Staff open this cover at the back of a delivery robot to reach its main switch and charging socket.
- Datum: the outer face of a 112 mm wide steel panel, at the opening's centre. The body's skin lies 28 mm outside that face.
- The opening is 102 mm wide at its top edge, 21.4 mm above centre, with 12 mm corner radii. Its sides splay by 3 degrees each down to the lower edge, 22 mm below centre.
- A switch with a 31 x 25 mm flange is centred 17 mm to one side of the middle and stands 6 mm proud. A 16 mm socket is centred 18 mm to the other side and stands 9.5 mm proud.
- It comes off by hand without tools and stays put while the robot drives over floor joints.
- It sees damp cloths and daily use. 3,000 a year.

Since the panel behind is steel, magnets can hold the flap, and it needs neither hinge nor latch. Two posts at x = ±42 reach 31 mm back from the face to the panel, each with a socket for a 6 x 3 mm magnet. At that spacing they pass outside the switch flange, whose edge lies at 32.5 mm.

The part is grey ABS, injection moulded and parted at the rim. Its face is 101.6 x 41.6 mm with 12 mm corners, 0.2 mm smaller than nominal all round, and it stands 3 mm proud of the skin. The front edge is rounded by 2.5 mm. The wall is about 2.4 mm, with a rim 7 mm deep for stiffness.

The posts are cored from behind with a 5 mm hole down to the face's 2.5 mm wall, which makes sink marks smaller but doesn't rule them out: the posts' walls are still 2.7 mm thick where they meet the face, and about 1.5 mm is usual there. Faint rings can show, and a fine texture on the face would hide them. A notch 24 mm wide and 8 mm high in the lower edge gives a finger its grip.

CAD program (CadQuery, mm):

```python
"""Flap. Its face lies on z = 0, with y up and z inward; two posts carry magnets to the steel panel at z = 31."""

import math
import cadquery as cq

SIDES = (1, -1)  # signs of x for the two posts
DRAFT = 1
COVER_WALL = 2.5
FLAP_W = 102
FLAP_H = 42
FLAP_Y = 267
FINGER_NOTCH = (24, 8)
PANEL_Y = 236
FLAP_MAGNET_X = 42


def tan(degrees):
    return math.tan(math.radians(degrees))


def taper(at, way, d, length, draft=0.5):
    """A round boss or core pin that starts with diameter d and grows by its draft."""
    return cq.Solid.makeCone(d / 2, d / 2 + length * tan(draft), length, cq.Vector(*at), cq.Vector(*way))


def drafted(plane, width, height, r, depth, draft=DRAFT):
    """A rounded rectangle that grows by its draft along the plane's normal."""
    def section(z):
        more = z * tan(draft)
        sketch = cq.Sketch().rect(width + 2 * more, height + 2 * more).vertices().fillet(r + more)
        return sketch.moved(cq.Location(cq.Vector(0, 0, z)))
    return cq.Workplane(plane).placeSketch(section(0), section(depth)).loft(ruled=True)


def finger_notch():
    width, depth = FINGER_NOTCH
    return drafted(cq.Plane((0, -FLAP_H / 2, 8), (1, 0, 0), (0, 0, -1)), width, 2 * depth, depth - 1, 9)


reach = FLAP_Y - PANEL_Y
flap = (
    drafted(cq.Plane.XY(), FLAP_W - 0.4, FLAP_H - 0.4, 12, 7)
    .faces("<Z").edges().fillet(2.5)
    .cut(drafted(cq.Plane.XY((0, 0, COVER_WALL)), FLAP_W - 5, FLAP_H - 5, 10, 7))
    .cut(finger_notch())
)
for s in SIDES:
    flap = (
        flap.union(cq.Workplane(obj=taper((s * FLAP_MAGNET_X, 0, reach), (0, 0, -1), 9.4, reach - 1)))
        .cut(cq.Workplane(obj=taper((s * FLAP_MAGNET_X, 0, reach), (0, 0, -1), 5, reach - COVER_WALL, -0.5)))
        .cut(cq.Workplane(obj=taper((s * FLAP_MAGNET_X, 0, reach - 3), (0, 0, 1), 6.1, 4)))
    )

result = flap
```
